A steel tube, 60 mm wide, 30 mm deep and with a 2 mm wall, carries the screen of an indoor robot, and this part joins its lower end to the deck. The deck has four M8 nuts, 94 mm apart across and 62 mm along. Taking their centre as datum, the tube's axis stands 17 mm forward of it, and an electronics tray begins 46 mm behind it. Pushes on the screen and its weight bend the joint with up to 40 N m, forward, backward or sideways. The finished mast is powder-coated, so liquid from the pretreatment must be able to leave the tube. 200 a year.

A flat plate welded round the tube's end does the job, laser-cut from 5 mm S235, the same steel as a plain structural tube, so it welds without trouble.

The worst case is a push from behind. The foot then turns about its front edge and pulls on the two rear bolts, 75 mm away: 40,000/75/2 = 267 N each. From a bolt to the tube's nearest corner is 37 mm, so the plate bends with 9.9 N m. If only a strip 26 mm wide carries that, it sees 91 MPa, against 235 for the steel.

The plate is 120 x 88 mm with 13 mm corner radii, which are concentric with the bolt holes. Its rear edge lies 44 mm behind the datum, 2 mm short of the tray. The bolt holes are 9 mm.

A 14 mm hole under the tube's axis drains it.

The part in CadQuery (millimetres):

```python
"""Mast foot. It lies on the deck at z = 0, with its front toward -y; the origin is 80 behind the centre of the four bolts."""

import cadquery as cq


def grid(x, y, wide, long):
    return [(x + i * wide / 2, y + j * long / 2) for j in (-1, 1) for i in (1, -1)]


CLEARANCE = {2.2: 2.6, 3: 3.4, 4: 4.5, 5: 5.5, 6: 6.6, 8: 9}
MAST_Y = -97
FOOT_T, FOOT_Y, FOOT_BOLTS = 5, -80, grid(0, -80, 94, 62)

foot = (
    cq.Workplane("XY")
    .box(120, 88, FOOT_T, centered=(True, True, False))
    .edges("|Z")
    .fillet(13)
    .translate((0, FOOT_Y, 0))
)
bolt_holes = cq.Workplane("XY").pushPoints(FOOT_BOLTS).circle(CLEARANCE[8] / 2).extrude(FOOT_T)
drain = cq.Workplane("XY").center(0, MAST_Y).circle(7).extrude(FOOT_T)

result = foot.cut(bolt_holes).cut(drain)
```
